A robot's spring balancer swings between two iron arms, on one short shaft at each side. The balancer is laid between the arms first; shaft and bearing follow from outside.

Datum: the arm's inner face.
- Bearing: 40 × 80 × 28 mm, in the balancer, from 3 to 31 mm inward of the datum. It is pressed on the shaft beforehand.
- Arm: a round boss of 112 mm, bored through. The bore is 43 mm long, and its diameter is open as long as the bearing passes.
- An M8 set screw enters the bore from above, 21.5 mm outward of the datum.
- Load: up to 22 kN across the shaft, at the bearing's middle, as the balancer swings to and fro.
- The shaft must neither work loose nor turn, and must come out for a new bearing.
- 3,000 a year.

The 80 mm bearing has to pass through the arm, so the seat behind it must be larger. I make it 81 mm, and the shaft becomes a short stepped plug, turned from tempered 42CrMo4 and ground on both seats.

The bearing's seat is 40 mm and 28 mm long. A 49 mm collar, 3 mm long, bridges the gap and gives the inner ring its shoulder. At that shoulder the load bends the shaft with 22 kN × 14 mm = 308 N m, or 49 MPa.

The large seat fills the 43 mm bore and is 0.12 mm oversize. In an H7 bore at least 0.085 mm of that remains, which presses with about 44 MPa. The load adds about 40 MPa at the seat's edge, so the joint should not open there, though without much to spare.

A groove 9 mm wide and 76 mm across takes the set screw. An M20 thread in the outer end, 30 mm deep, takes a puller. In the tightest bore the full 0.12 mm presses with about 62 MPa on the two lands beside the groove, 8,650 mm² in all. With a friction of 0.15 the shaft then takes about 80 kN to draw, where an M12 screw of class 8.8 would bear 49 kN and even one of class 12.9 only 82 kN. An M20 screw of class 8.8 bears 147 kN.

The model, in CadQuery:

```python
"""Pivot shaft, along z from its inner end. The arm's inner face lies at z = 31, and +z points outward."""

from math import radians, tan
import cadquery as cq

DRILL_POINT = 140
PITCH = {20: 2.5}


def journal_for(bearing):
    """The ground seat of an inner ring: k5, or m6 from 100 up."""
    return bearing[0] + (0.01 if bearing[0] < 100 else 0.03)


def tap_drill(d):
    return round(d - PITCH[d], 2)


def drilled_depth(d, depth):
    """How deep the drill's full diameter goes."""
    return depth + 2.5 * PITCH[d]


CRADLE_GAP = 201
CRADLE_T = 48
PIVOT_SEAT_D = 81
PIVOT_GROOVE_D = 76
PIVOT_CAP_DEPTH = 5
PIVOT_SEAT_L = CRADLE_T - PIVOT_CAP_DEPTH
PIVOT_BEARING = (40, 80, 28)
TRUNNION_Y = CRADLE_GAP - 3
EDGE = 0.6

PIVOT_REACH = PIVOT_BEARING[2] + CRADLE_GAP - TRUNNION_Y
PIVOT_LENGTH = PIVOT_REACH + PIVOT_SEAT_L

journal = (
    cq.Workplane("XY")
    .circle(journal_for(PIVOT_BEARING) / 2)
    .extrude(PIVOT_BEARING[2])
    .faces("<Z").edges().chamfer(EDGE)
)
shoulder = (
    cq.Workplane("XY", origin=(0, 0, PIVOT_BEARING[2]))
    .circle(49 / 2)
    .extrude(CRADLE_GAP - TRUNNION_Y)
    .faces("<Z").edges().chamfer(EDGE)
)
seat = (
    cq.Workplane("XY", origin=(0, 0, PIVOT_REACH))
    .circle((PIVOT_SEAT_D + 0.12) / 2)
    .extrude(PIVOT_SEAT_L)
    .faces("<Z or >Z").edges().chamfer(EDGE)
)
groove = (
    cq.Workplane("XY", origin=(0, 0, PIVOT_REACH + PIVOT_SEAT_L / 2))
    .circle(PIVOT_GROOVE_D)
    .circle(PIVOT_GROOVE_D / 2)
    .extrude(4.5, both=True)
)

# for a puller, which needs up to about 80 kN
d, depth = 20, 30
core = tap_drill(d) / 2
deep = drilled_depth(d, depth)
point = core / tan(radians(DRILL_POINT / 2))
tapped_hole = (
    cq.Workplane("XZ", origin=(0, 0, PIVOT_LENGTH))
    .polyline([(0, 0.5), (0, -deep - point), (core, -deep), (core, -depth), (d / 2, -depth), (d / 2, 0.5)])
    .close()
    .revolve(360, (0, 0, 0), (0, 1, 0))
)

result = journal.union(shoulder).union(seat).cut(groove).cut(tapped_hole)
```
